Three AAA cells in the underside of a toy need a cover that a child can't open without a tool and whose screw can't get lost, as IEC 62115 asks. It closes a round recess 65.9 mm across and 1.3 mm deep, with a 22 mm collar standing in its centre. Angles run from x, heights inward from the outer face. An M2 insert starts 3.05 mm up at radius 28.8 mm, 210°, in the floor of a pocket 7.7 × 9.5 mm. Two 2.2 mm holes lie at radius 31 mm, 150° and 270°. At 32° a slot opens outward over a ledge 2.6 mm up. A switch lever, 2.5 × 2 mm with 2.5 mm of travel, comes through at radius 27.8 mm, 90°. When the toy falls into its leash, the cells press on the cover with about 4 N. Output is 50,000 a year, for indoor use.

One screw is quickest for parents, so the opposite edge needs a hook. A sprung clip could be pried open or snap off. Instead a rigid toe, 3.6 mm wide and 1.05 mm thick, reaches 0.9 mm past the edge and over the ledge. It is tucked in with the cover ajar, and the screw draws the rest shut.

The cover is an ABS moulding 65.5 mm across and 1.3 mm thick, ample for 4 N. A 1 m drop on the floor, stopped within 10 mm, makes that about 33 N, so drop tests must still show that the cover stays shut. Two pins, 1.9 mm across and 3.5 mm long, stop it turning, so its slot stays over the switch.

The screw's head sinks into a pocket 2 mm deep. Under it is a lip 1.05 mm thick with a 1.65 mm hole. An M2 screw waisted to 1.4 mm is threaded through once; after that it turns freely in the lip, but its 2 mm thread can't fall back out.

CAD program (FreeCAD, mm):

```python
"""Battery cover."""

from math import asin, cos, degrees, radians, sin, tan

import FreeCAD as App
import Part
from FreeCAD import Vector

FINE_DRAFT = 0.6  # degrees
WALL = 1.3
RUN = 0.2  # play of a moulded bore on its pin
SLIP = 0.1  # play of a captive part in its seat
LEAD_IN = 0.3
POCKET_CORNER = 0.35
SCREW_LIP = 1.65
TOE_ANGLE = 32
TOE_W = 3.6
TOE_T = 1.2
TOE_REACH = 0.9
COVER, COVER_T, COVER_PLAY = 65.5, 1.3, 0.4
ARC_R, ARC_ANGLE, ARC_DEPTH = (14.5, 21), 60, 0.3
DIMPLE, DIMPLE_X, DIMPLE_R = 2, 5.5, 24  # round the switch's slot
FLOOR = COVER_T + WALL
COLLAR = 22
WELL_ANGLE, WELL_R, WELL, WELL_DEPTH = 210, 28.8, (5.2, 7), 2
THIN = 1.05  # the screw's lip, its pocket's wall and the toe
CORNER_ANGLES = (30, 150, 270)
DOWEL = 2.2
DOWEL_LENGTH = 3.5
COVER_DOWEL_R = 31
SWITCH_R = 27.8
SWITCH_TRAVEL = 2.5
SWITCH_LEVER = (2.5, 2, 4)


def polar(r, angle):
    return r * cos(radians(angle)), r * sin(radians(angle))


def lean(height, angle=FINE_DRAFT):
    return height * tan(radians(angle))


def core(d, z0, z1, angle=FINE_DRAFT):
    """A round boss or core pin, d across at z0, that narrows by the draft toward z1."""
    height = abs(z1 - z0)
    return Part.makeCone(d / 2, d / 2 - lean(height, angle), height, Vector(0, 0, z0), Vector(0, 0, z1 - z0))


def seat(d, z0, z1, lead=LEAD_IN):
    """A parallel bore from its mouth at z0 up to z1, with a lead-in."""
    mouth = Part.makeCone(d / 2 + lead, d / 2, lead, Vector(0, 0, z0))
    return mouth.fuse(Part.makeCylinder(d / 2, z1 - z0 - lead, Vector(0, 0, z0 + lead)))


def drafted(profile, z0, z1, angle=FINE_DRAFT, grow=0):
    """A profile, grown and laid at z0 and drawn to z1, narrowing by the draft."""
    inset = lean(abs(z1 - z0), angle)
    return Part.makeLoft([profile(grow, z0), profile(grow - inset, z1)], True, True)


def arc(centre, r, start, end, z):
    points = [Vector(*centre, z) + Vector(*polar(r, a), 0) for a in (start, (start + end) / 2, end)]
    return Part.Arc(*points).toShape()


def outline(arcs):
    """A closed wire through the arcs, with straight lines across the gaps."""
    edges = []
    for edge, following in zip(arcs, arcs[1:] + arcs[:1]):
        edges.append(edge)
        p, q = edge.Vertexes[-1].Point, following.Vertexes[0].Point
        if p.distanceToPoint(q) > 1e-6:
            edges.append(Part.makeLine(p, q))
    return Part.Wire(edges)


def pad(size, corner, at, z):
    x, y = size[0] / 2 - corner, size[1] / 2 - corner
    centres = [(x, y), (-x, y), (-x, -y), (x, -y)]
    return outline([arc((at[0] + cx, at[1] + cy), corner, 90 * i, 90 * (i + 1), z)
                    for i, (cx, cy) in enumerate(centres)])


def sector(grow, z):
    """A finger recess between two radii, with rounded corners."""
    side = ARC_ANGLE / 2 + 90
    corner = POCKET_CORNER + grow
    # centres of the corners
    r_in, r_out = ARC_R[0] + POCKET_CORNER, ARC_R[1] - POCKET_CORNER
    a_in = ARC_ANGLE / 2 - degrees(asin(POCKET_CORNER / r_in))
    a_out = ARC_ANGLE / 2 - degrees(asin(POCKET_CORNER / r_out))
    return outline([
        arc((0, 0), ARC_R[1] + grow, -a_out, a_out, z),
        arc(polar(r_out, a_out), corner, a_out, side, z),
        arc(polar(r_in, a_in), corner, side, a_in + 180, z),
        arc((0, 0), ARC_R[0] - grow, a_in, -a_in, z),
        arc(polar(r_in, -a_in), corner, -a_in - 180, -side, z),
        arc(polar(r_out, -a_out), corner, -side, -a_out, z),
    ])


def at_angle(shape, angle, r=0):
    return shape.translated(Vector(r, 0, 0)).rotated(Vector(0, 0, 0), Vector(0, 0, 1), angle)


def switch_slot(grow, z):
    size = (SWITCH_LEVER[0] + SWITCH_TRAVEL + 1 + 2 * grow, SWITCH_LEVER[1] + 1 + 2 * grow)
    return pad(size, LEAD_IN + grow, (0, SWITCH_R), z)


def well(grow, z):
    """The pocket for the cover's screw."""
    return pad((WELL[0] + 2 * grow, WELL[1] + 2 * grow), LEAD_IN * 2 + grow, (WELL_R, 0), z)


def dowel(d, z0, z1):
    pin = Part.makeCylinder(d / 2, z1 - z0 - LEAD_IN, Vector(0, 0, z0))
    return pin.fuse(Part.makeCone(d / 2, d / 2 - LEAD_IN, LEAD_IN, Vector(0, 0, z1 - LEAD_IN)))


def cover_toe():
    """Short and rigid: it is tucked in over its ledge with the cover ajar, and has room to roll out at any angle."""
    r, under = COVER / 2, FLOOR + SLIP
    tip, top = COVER / 2 + TOE_REACH, under + THIN
    points = [(r - TOE_T, COVER_T), (r, COVER_T), (r, under), (tip, under), (tip, top - LEAD_IN), (tip - LEAD_IN, top),
              (r - TOE_T / 2, top), (r - TOE_T, top - TOE_T / 2)]
    wire = Part.makePolygon([Vector(x, -TOE_W / 2, z) for x, z in points + points[:1]])
    return Part.Face(wire).extrude(Vector(0, TOE_W, 0))


cover = core(COVER, COVER_T, 0)
cover = cover.makeChamfer(LEAD_IN, [e for e in cover.Edges if abs(e.CenterOfMass.z) < 0.01])
cover = cover.cut(core(COLLAR + COVER_PLAY, COVER_T, 0))

recess = drafted(sector, 0, ARC_DEPTH, 10)
for i in range(4):
    cover = cover.cut(at_angle(recess, ARC_ANGLE / 2 + 90 * i))

cover = cover.cut(drafted(switch_slot, 0, COVER_T))
for x, y in ((-DIMPLE_X, SWITCH_R), (DIMPLE_X, SWITCH_R), (0, DIMPLE_R)):
    cover = cover.cut(core(DIMPLE, 0, ARC_DEPTH, 10).translated(Vector(x, y, 0)))

cover = cover.fuse(at_angle(drafted(well, COVER_T, WELL_DEPTH + THIN, grow=THIN), WELL_ANGLE))
cover = cover.cut(at_angle(drafted(well, 0, WELL_DEPTH), WELL_ANGLE))
cover = cover.cut(at_angle(seat(SCREW_LIP, WELL_DEPTH, WELL_DEPTH + THIN, RUN), WELL_ANGLE, WELL_R))

for angle in CORNER_ANGLES[1:]:
    cover = cover.fuse(at_angle(dowel(DOWEL - RUN - SLIP, COVER_T, COVER_T + DOWEL_LENGTH), angle, COVER_DOWEL_R))
cover = cover.fuse(at_angle(cover_toe(), TOE_ANGLE))

result = cover.removeSplitter()
Part.show(result)
```
